On top of a robot's forearm the user plugs in the gripper's signal cable. The socket needs a removable carrier, so that it can be drawn out with its wires.

- Socket: thread M16x1.5, with a 19 mm hexagon on the outside. It stands in the middle.
- Forearm: a flat floor with an 18 mm hole under the socket and four M3 threads at the corners of a 38 mm square round it. The recess is 49 mm square with 5.5 mm corners.
- A soft gasket lies between carrier and floor. Metal rings round the four screws hold a gap of 1 mm.
- Loads: a plug tightened by hand and a tug on its cable.
- Coolant and swarf outside; IP67.
- 800 pieces a year.

Between its four screws this plate has to press evenly on a soft gasket, and it has to hold the socket's thread. Both set the thickness. At 4 mm the M16x1.5 thread has 2.7 turns, enough for a plug tightened by hand, and the plate stays flat over the 38 mm between screws.

It is laser-cut from 5052 sheet, which stands up to coolant, then tapped, tumbled and painted. A screwed-in socket needs no nut underneath, where the forearm has only an 18 mm hole. The gasket can't stop coolant that creeps down the socket's thread, or down the four screws, whose threads run through the forearm's floor. All five therefore go in with medium threadlocker, which seals them.

The outline is 48 mm square, so it drops into the 49 mm recess with 0.5 mm all round. Its corners have a 5 mm radius centred on the screw holes, which keeps an even rim round each 3.4 mm hole.

The part in OpenSCAD (millimetres):

```openscad
// Port plate.

$fn = 96;

CLEAR_3 = 3.4;  // ISO 273 medium
PORT_SIZE = 48;
PORT_T = 4;
PORT_PITCH = 38;
PORT_THREAD = 16;
eps = 0.01;

PORT_SCREWS = [for (p = [[1, 1], [-1, 1], [-1, -1], [1, -1]]) p * PORT_PITCH / 2];

module port_outline() {
    hull()
        for (p = PORT_SCREWS)
            translate(p)
                circle(d = PORT_SIZE - PORT_PITCH);
}

module round_hole(d) {
    translate([0, 0, -eps])
        cylinder(d = d, h = PORT_T + 2 * eps);
}

difference() {
    linear_extrude(PORT_T)
        port_outline();
    for (p = PORT_SCREWS)
        translate(p)
            round_hole(CLEAR_3);
    round_hole(PORT_THREAD);
}
```
